The robot vacuum has one round control on top, which starts it and stops all its motors. This part turns a finger's push anywhere on that control into a push on a small switch.

Measure from the cover's top face. The cover is 2.5 mm thick there, with a hole 32.5 mm in diameter. The switch stands on the hole's axis. Its plunger is 3.5 mm in diameter, its tip lies 4.4 mm down, and 3.4 mm of it stands free above the switch's body. It moves 0.3 mm and returns by its own spring. The circuit board's face is 11.4 mm down.

The part is fitted from below, before the cover goes on. It must not rattle loose or come out when a child picks at it. It should stand slightly proud so that a finger finds it. Expect wet fingers and daily use; 60,000 a year.

The switch already has a spring and a guide, so the button simply sits on its plunger. It is one PC moulding, hard enough for daily handling.

The cap is 32 mm in diameter, 0.25 mm clear of the hole all round, and stands 0.4 mm proud with a rounded edge. Its top is 1.8 mm thick over a hollow underside.

A central stem grips the plunger in a socket 3.48 mm in diameter and 2 mm deep. That is 0.02 mm tight, and a 1.1 mm slit across the stem lets it give instead of cracking.

A flange 35 mm across sits under the cover. It overlaps the hole's edge by 1.25 mm, so the cap cannot be pulled out. In the rest position it stays 0.4 mm below the cover, which leaves the switch's spring to set the height. A push at the very edge tilts the cap a little, so its feel there is to be tested.

CAD program (CadQuery, mm):

```python
"""Button. It sits on the plunger of its switch; its flange only keeps it from being pulled out.

The z axis is the hole's axis and points up; the cover's top face lies at z = 90 (TOP_Z).
"""

from math import radians, tan
import cadquery as cq

SHELL = 2.5
DRAFT = 1
TOP_Z = 90
BUTTON_D = 32
BUTTON_BOARD_Z = 77
BOARD_T = 1.6

r, flange, plunger = BUTTON_D / 2, TOP_Z - SHELL - 0.4, BUTTON_BOARD_Z + BOARD_T + 7

section = (
    cq.Sketch()
    .polygon([
        (0, TOP_Z + 0.4), (r - 0.05, TOP_Z + 0.3), (r, flange), (r + 1.5, flange),
        (r + 1.5, flange - 1.2), (r - 1.5, flange - 1.2),
        (r - 1.6, TOP_Z - 1.4), (0, TOP_Z - 1.4), (0, TOP_Z + 0.4),
    ])
    .vertices(cq.selectors.NearestToPointSelector((r - 0.05, TOP_Z + 0.3, 0)))
    .fillet(0.8)
)
button = cq.Workplane("XZ").placeSketch(section).revolve(360, (0, 0, 0), (0, 1, 0))

foot = cq.Workplane("XY", origin=(0, 0, plunger - 2))
post = foot.circle(5.7 / 2).extrude(TOP_Z - 1 - (plunger - 2), taper=-DRAFT)
socket = foot.circle(3.48 / 2).extrude(2)

# a slit lets the socket give
slit_h = TOP_Z - 2 - (plunger - 2)
shrink = slit_h * tan(radians(DRAFT))
slit = (
    foot.rect(8, 1.1)
    .workplane(offset=slit_h)
    .rect(8 - 2 * shrink, 1.1 - 2 * shrink)
    .loft(ruled=True)
)

core = (
    cq.Workplane("XY", origin=(0, 0, plunger))
    .circle(2.6 / 2)
    .extrude(TOP_Z - 1.4 - plunger, taper=DRAFT)
)

result = button.union(post).cut(socket).cut(slit).cut(core)
```
